- Covers the left headlamp of a small drone and completes the roof's surface there. It should look dark when the lamp is off, yet pass its white light.
- Datum: x to the left of the centreline, y rearward of the power button, z up from the pocket's floor.
- The roof's pocket follows arcs round (14.8, -60.8) r 1.4; (20.2, -55) r 2.2; (18.9, -48) r 5.3; (22.2, -42.2) r 1.9; (20.6, -43.3) r 3; (22.5, -51.5) r 7.8. It is 0.1 mm wider all round at the floor and widens upward. Its floor corner has a 0.5 mm radius.
- The rear wall has a hidden window at x 21.4, 1.8 high. It narrows from 2.7 wide at the floor to 2.4 at its top.
- The lamp, 3 mm across, stands at (19.3, -48) and reaches z 1.2. The roof there is about 5.5 high; its surface is supplied.
- Handling loads only. 100,000 a year.

The lens has to pass light, fill a curved pocket and survive handling, so I mould it in smoked PC. It is a hollow cap with walls of about 1 mm, open below. That leaves the lamp free. The face is about 1.2 mm thick, but about 1.5 mm under its raised facet, where it may sink. Before the mould is cut, the hollow's ceiling must rise by 0.3 mm under the facet to even that out.

The sides follow the pocket's arcs and lean in by 0.8° for release. A 0.4 mm bevel round the foot clears the pocket's rounded floor corner. Without it the lens would ride up on that radius. A rim 0.6 mm wide is left to stand on the floor, and adhesive holds the lens there.

The outer face stands 0.3 mm proud of the roof, so a small error in height does not leave a sunken edge. A facet along the lens rises another 0.3 mm. The gate goes on the rear edge at x 21.4, where the hidden window takes its stub.

The model, in CadQuery:

```python
"""Left lens. The pocket's floor lies at z 30.2 here; x and y are the brief's."""

import math
from itertools import accumulate
import cadquery as cq

WALL = 1.0
LEAN = 0.014  # draft of 0.8 degrees, in mm a mm
RIM = 28.0
ROOF = 38.5
SHELL_ROWS = [
    (-70.7, 6.0, 4.5, 30.4, 30.2, 0.3), (-69.8, 11.0, 9.0, 31.0, 30.5, 0.3), (-68.2, 14.7, 11.3, 31.7, 30.9, 0.4),
    (-65, 18.8, 11.8, 32.7, 31.7, 0.7), (-60, 22.7, 11.8, 34.0, 32.9, 1), (-53, 26.0, 12.3, 35.4, 34.1, 1),
    (-45, 26.5, 13.2, 36.6, 35.1, 1), (-33, 26.5, 15.0, 37.8, 35.8, 1), (-22, 26.5, 17.3, 38.3, 35.8, 0.85),
    (-17.8, 26.1, 18.4, 38.5, 35.7, 0.55), (-14, 22.7, 19.0, 38.5, 35.6, 0.2), (-11, 21.9, 19.0, 38.5, 35.6, 0.1),
    (0, 21.3, 17.2, 38.5, 36.0, 0), (10, 21.0, 15.7, 38.3, 36.2, 0), (19, 20.7, 14.8, 38.0, 36.1, 0),
    (24, 17.0, 14.3, 37.8, 36.0, 0), (35, 16.7, 13.7, 37.1, 35.5, 0), (44, 16.5, 13.2, 36.3, 34.8, 0),
    (49, 19.1, 13.0, 35.6, 34.2, 0), (53, 17.6, 12.4, 34.6, 33.3, 0), (55.7, 13.0, 10.2, 33.2, 32.3, 0.1),
    (56.9, 6.0, 4.5, 31.6, 31.3, 0.1)]
LENS = [(14.8, -60.8, 1.4), (20.2, -55, 2.2), (18.9, -48, 5.3), (22.2, -42.2, 1.9), (20.6, -43.3, 3), (22.5, -51.5, 7.8)]
LENS_SEAT, LENS_PROUD = 30.2, 0.3
LENS_BEVEL = 0.4  # clears the cove of its pocket
LENS_FACET, FACET_PROUD = [(16, -57.6, 0.4), (22, -43.4, 0.5), (19.6, -43, 1.2), (16.2, -50, 0.8)], 0.6


def belt(circles, z, inset):
    """The outline of a belt laid round circles, at height z."""
    rings = [(cq.Vector(x, y, z), r - inset) for x, y, r in circles]
    pairs = list(zip(rings, rings[1:] + rings[:1]))
    normals = [math.atan2((b - a).y, (b - a).x) - math.acos((r - s) / (b - a).Length) for (a, r), (b, s) in pairs]
    spot = lambda centre, r, angle: centre + cq.Vector(math.cos(angle), math.sin(angle), 0) * r
    edges = []
    for ((a, r), (b, s)), before, after in zip(pairs, normals[-1:] + normals, normals):
        turn = (after - before) % math.tau
        edges.append(cq.Edge.makeThreePointArc(spot(a, r, before), spot(a, r, before + turn / 2), spot(a, r, after)))
        edges.append(cq.Edge.makeLine(spot(a, r, after), spot(b, s, after)))
    return cq.Wire.assembleEdges(edges)


def walls(circles, *levels):
    """Lofts an outline through levels (z, inset)."""
    return cq.Workplane(obj=cq.Solid.makeLoft([belt(circles, z, inset) for z, inset in levels], True))


def drafted(circles, z0, z1, inset=0.0):
    """An outline that narrows by the draft from z0 to z1."""
    return walls(circles, (z0, inset), (z1, inset + LEAN * abs(z1 - z0)))


def evenly(rows, count):
    """Rows at even steps along the rim, on curves that never overshoot the given ones."""
    steps = [math.hypot(b[0] - a[0], b[1] - a[1]) for a, b in zip(rows, rows[1:])]
    rates = [[(v - u) / h for u, v in zip(a, b)] for a, b, h in zip(rows, rows[1:], steps)]
    slopes = [rates[0], *([2 * p * q / (p + q) if p * q > 0 else 0 for p, q in zip(a, b)] for a, b in zip(rates, rates[1:])), rates[-1]]
    starts, out = [0, *accumulate(steps)], []
    for i in range(count):
        s = starts[-1] * i / (count - 1)
        k = max(j for j in range(len(steps)) if starts[j] <= s)
        t, h = (s - starts[k]) / steps[k], steps[k]
        out.append([(1 + 2 * t) * (1 - t) ** 2 * a + t * (1 - t) ** 2 * h * p + t * t * (3 - 2 * t) * b + t * t * (t - 1) * h * q
                    for a, b, p, q in zip(rows[k], rows[k + 1], slopes[k], slopes[k + 1])])
    return out


def shell_section(y, rim, panel, crown, edge, swell, foot):
    """A crowned centre panel between two fenders, which flatten to plain flanks as their swell goes."""
    wide, high = rim - panel, edge - foot
    flank = [(rim, foot), (rim - (0.22 - 0.16 * swell) * wide, foot + (0.45 + 0.65 * swell) * high),
             (panel + 0.36 * wide, edge + (0.56 * swell - 0.16) * high), (panel, edge)]
    curves = [flank, [(panel, edge), (0, 2 * crown - edge), (-panel, edge)], [(-x, z) for x, z in reversed(flank)]]
    edges = [cq.Edge.makeBezier([cq.Vector(x, y, z) for x, z in curve]) for curve in curves]
    edges.append(cq.Edge.makeLine(cq.Vector(-rim, y, foot), cq.Vector(rim, y, foot)))
    return cq.Wire.assembleEdges(edges)


def skin(depth):
    """The top shell's form, so far under its outer face."""
    rows, sections = evenly(SHELL_ROWS, 44), []
    for before, (y, rim, panel, crown, edge, swell), after in zip(rows[:1] + rows, rows, rows[1:] + rows[-1:]):
        ahead, across, up = (after[k] - before[k] for k in (0, 1, 3))
        run = math.hypot(ahead, across)
        inward, drop = depth * ahead / run, depth * min(math.hypot(1, up / ahead), 1.15)
        sections.append(shell_section(y + depth * across / run, rim - inward, panel - inward * (0.75 - 0.6 * swell),
                                      crown - drop, edge - drop * (1 - 0.15 * (1 - swell)), swell, RIM - 0.4 - depth / 4))
    return cq.Workplane(obj=cq.Solid.makeLoft(sections))


lens = walls(
    LENS, (LENS_SEAT, LENS_BEVEL), (LENS_SEAT + LENS_BEVEL, 0), (ROOF, LEAN * (ROOF - LENS_SEAT))
).intersect(skin(-LENS_PROUD))

# the raised facet, whose edge runs along the lens
facet = drafted(LENS_FACET, LENS_SEAT + 1, ROOF).intersect(skin(-FACET_PROUD))

hollow = drafted(LENS, LENS_SEAT, ROOF, WALL).intersect(skin(WALL - LENS_PROUD))

result = lens.union(facet).cut(hollow)
```
